The plate couples a trailing squeegee to its lift carrier in a floor cleaning robot and lets it swing 5 degrees each way.

- Datum: the swing pivot at the squeegee's top face; x across, y rear, z up.
- Carrier: two fixed shoulder screws of 8 mm, at (0, 0) and (0, 50). Between carrier and plate lies a 1.5 mm slide pad, y −12 to 61. The shoulders are 6 mm long in all.
- Squeegee: M6 hand knobs at (±110, 88).
- Suction hose: 38 mm across, upright at (0, 98).
- A squeegee that snags must pull free to the rear. Until then one end, 300 mm off centre, can see 340 N.
- If the robot tips back, wheels on a second plate under the same knobs push up with 450 N at y 142.
- Dirty water.
- 3,000 a year.

Swing, stop and release can all be cut into one flat plate. I take 4 mm S235, laser-cut and zinc-plated; with the pad it leaves 0.5 mm of play on the 6 mm shoulders.

An 8.2 mm hole turns on the pivot screw. The second screw runs in a short cross slot, whose ends stop the swing at 5 degrees. A snag presses on that stop with 340 × 300 / 50 = 2,040 N, or 64 MPa on 8 × 4 mm.

The knobs sit in 6.6 mm slots that open to the rear, so only friction holds the squeegee and it slips out when it catches. The release force depends on how tight the knobs are and must be tested.

A gap 60 mm wide at the rear clears the hose and leaves two legs of about 98 mm. When the tail wheels push up, the legs see 450 × 70 / (196 × 4² / 6) = 60 MPa at their root.

CAD program (CadQuery, mm):

```python
"""Swing plate, drawn where it sits in the robot: the brief's datum lies at (0, 62, 58)."""

import math
import cadquery as cq

PLATE = 4
PIN_D = 8
SQUEEGEE_R = 634
SQUEEGEE_Y = 160
SQUEEGEE_TOP = 58
KNOB_ANGLE = 10
SWING_Y = 62
SWING_STOP = 112
SWING = 5
CLEARANCE = {2.9: 3.4, 3: 3.4, 3.5: 4, 4: 4.5, 5: 5.5, 6: 6.6}

knob_x = SQUEEGEE_R * math.sin(math.radians(KNOB_ANGLE))
knob_y = SQUEEGEE_Y - SQUEEGEE_R + SQUEEGEE_R * math.cos(math.radians(KNOB_ANGLE))
reach, play = SWING_STOP - SWING_Y, 0.4

# half of the symmetric outline: x, y, corner radius
half = [
    (24, SWING_Y - 15, 12),
    (knob_x + 18, knob_y - 24, 14),
    (knob_x + 18, knob_y + 15, 8),
    (30, knob_y + 15, 8),
    (30, SWING_STOP + 22, 10),
]
outline = [(x, y) for x, y, r in half] + [(-x, y) for x, y, r in half[::-1]]

plate = cq.Workplane("XY", origin=(0, 0, SQUEEGEE_TOP)).polyline(outline).close().extrude(PLATE)
for x, y, r in half:
    plate = (
        plate.edges("|Z")
        .filter(lambda e: abs(abs(e.Center().x) - x) < 0.01 and abs(e.Center().y - y) < 0.01)
        .fillet(r)
    )

swing = math.radians(SWING) - play / reach
stop_d = 2 * (PIN_D / 2 + play + 0.03)
plate = (
    plate.pushPoints([(0, SWING_Y + reach * math.cos(swing))])
    .slot2D(2 * reach * math.sin(swing) + stop_d, stop_d)  # its ends stop the swing
    .cutThruAll()
    .pushPoints([(0, SWING_Y)])
    .circle(8.2 / 2)
    .cutThruAll()
)

# slots open to the rear: a squeegee that snags slips out of them, knobs and all
run = 20
plate = (
    plate.pushPoints([(s * knob_x, knob_y + run / 2) for s in (1, -1)])
    .slot2D(run + CLEARANCE[6], CLEARANCE[6], 90)
    .cutThruAll()
)

result = plate
```
